The machine has two heavy arms, one for the pull chamber and one for the furnace barrel. Each turns on an upright shaft by a gear under its hub. One design shall serve both, so we need 600 gears a year.

Heights count from the hub's flat underside, z 0.

- Hub: six M10 threads on a 145 mm circle.
- Shaft: 90 mm; it does not turn with the arm.
- Thrust bearing: it carries the arm through the gear. Its upper race, 120 mm outside and 92 mm inside, has its top at z −38 and must be centred by the gear.
- Pinion: module 5, 17 teeth, 20°, hardened, 137.5 mm from the shaft's axis, with teeth from z −3 to −38.
- Below z −60 is the motor's carrier.

At a stall the arm's torque is 800 N m. The lift can push up with 120 kN. The swing covers up to 117°, slowly, a few times per campaign, in the hall's air.

The distance to the pinion fixes the teeth: 2 × 137.5 / 5 − 17 = 38. I turn the blank from C45, hob it, and harden the teeth by induction, since they run against a hardened pinion.

The gear is also the arm's foot, so it is a solid ring, 42 mm thick. Its underside reaches 4 mm below the race's top. A ground recess of 120 mm centres the race there and carries the load: 120,000 / (π/4 × (120² − 92²)) = 26 MPa.

The pinion meshes over 35 mm. A stall puts 800 / 0.095 = 8.4 kN on a tooth, which bends its root with 8,400 / (35 × 5 × 0.38) = 126 MPa.

The 92 mm bore stays clear of the shaft, which stands still. Six M10 screws enter from below, with their heads sunk 1 mm under the face. On the 145 mm circle they fit between the race's seat and the teeth.

The screws alone don't centre the gear on the hub. In its 11 mm holes it could sit 0.5 mm off the axis, and the race with it; that takes 2 × 0.5 × tan 20° = 0.36 mm from a backlash of 0.3 mm, so the teeth could jam. I therefore centre it by its 92 mm bore, which is H7 and finished in one setting with the recess, true to the teeth. A stepped plug, 90 mm in the hub's bush and 92 mm in the gear, holds it on the axis while the screws are tightened, and is then taken out. After that only friction holds it. A stall asks 800 / 0.0725 = 11 kN for the torque and 8.4 / cos 20° = 9 kN for the tooth's push to the side, which add up to 20 kN at the worst screw. Six screws of class 8.8 grip with only 6 × 25 × 0.12 = 18 kN, so I use class 10.9, which grips with 6 × 37 × 0.12 = 27 kN.

The model, in CadQuery:

```python
"""Swing gear. Here z 0 is the gear's own underside; the hub's underside, from which the brief counts, is at z 42."""

from math import acos, atan2, cos, degrees, pi, radians, sin, tan
import cadquery as cq


def polar(radius, angle):
    return cq.Vector(radius * cos(radians(angle)), radius * sin(radians(angle)), 0)


Z = cq.Vector(0, 0, 1)
ORIGIN = (0, 0, 0)
CLEAR = {4: 4.5, 5: 5.5, 6: 6.6, 8: 9, 10: 11, 12: 13.5, 16: 17.5, 20: 22, 24: 26}
CAP_HEAD = {4: (7, 3), 5: (8.5, 4), 6: (10, 5), 8: (13, 6), 10: (16, 8), 12: (18, 10), 16: (24, 14), 20: (30, 17)}  # ISO 4762: head, key
BACKLASH = 0.3
SHAFT_D = 90
PINION_Z = -38
GEAR_T = 42
SWING_MODULE = 5
SWING_TEETH = 38


def gear_outline(module, teeth):
    """Involute teeth of 20 degrees, the first on +x."""
    pitch = module * teeth / 2
    base, root, tip = pitch * cos(radians(20)), pitch - 1.25 * module, pitch + module
    involute = lambda r: tan(acos(min(base / r, 1))) - acos(min(base / r, 1))
    half = lambda r: degrees((pi * module - BACKLASH) / (4 * pitch) + involute(pitch) - involute(r))
    radii = [root + (tip - root) * k / 5 for k in range(6)]
    fillet = module * (0.28 + 3.3 / teeth)  # as the hob leaves it

    # The fillet's centre lies one fillet radius from both the flank and the root circle
    flank = cq.Edge.makeSpline([polar(r, -half(r)) for r in radii])
    low, end = flank._bounds()
    high = end
    for _ in range(50):
        touch = (low + high) / 2
        tangent = flank.tangentAt(touch, mode="parameter")
        centre = flank.positionAt(touch, mode="parameter") + tangent.cross(Z) * fillet
        if centre.Length < root + fillet:
            low = touch
        else:
            high = touch
    foot = -degrees(atan2(centre.y, centre.x))

    flank = flank.trim(touch, end)
    corner = cq.Edge.makeTangentArc(flank.startPoint(), tangent * -1, polar(root, -foot))
    tooth = [
        corner,
        flank,
        cq.Edge.makeThreePointArc(*[polar(tip, side * half(tip)) for side in (-1, 0, 1)]),
        flank.mirror("XZ"),
        corner.mirror("XZ"),
        cq.Edge.makeThreePointArc(*[polar(root, turn) for turn in (foot, 180 / teeth, 360 / teeth - foot)]),
    ]
    return cq.Wire.assembleEdges(
        [edge.rotate(cq.Vector(0, 0, 0), Z, 360 * k / teeth) for k in range(teeth) for edge in tooth]
    )


result = (
    cq.Workplane("XY")
    .add(gear_outline(SWING_MODULE, SWING_TEETH))
    .toPending()
    .extrude(GEAR_T)
    .faces("<Z")
    .workplane(origin=ORIGIN)
    .cboreHole(SHAFT_D + 2, 120, GEAR_T + PINION_Z)  # seat of the thrust bearing, and the H7 bore that centres the gear: finish both in one setting
    # Clearance holes that sink a cap screw's head 1 mm under the face; the screws are of class 10.9
    .polarArray(145 / 2, 0, 360, 6)
    .cboreHole(CLEAR[10], CAP_HEAD[10][0] + 2, 10 + 1)
)
```
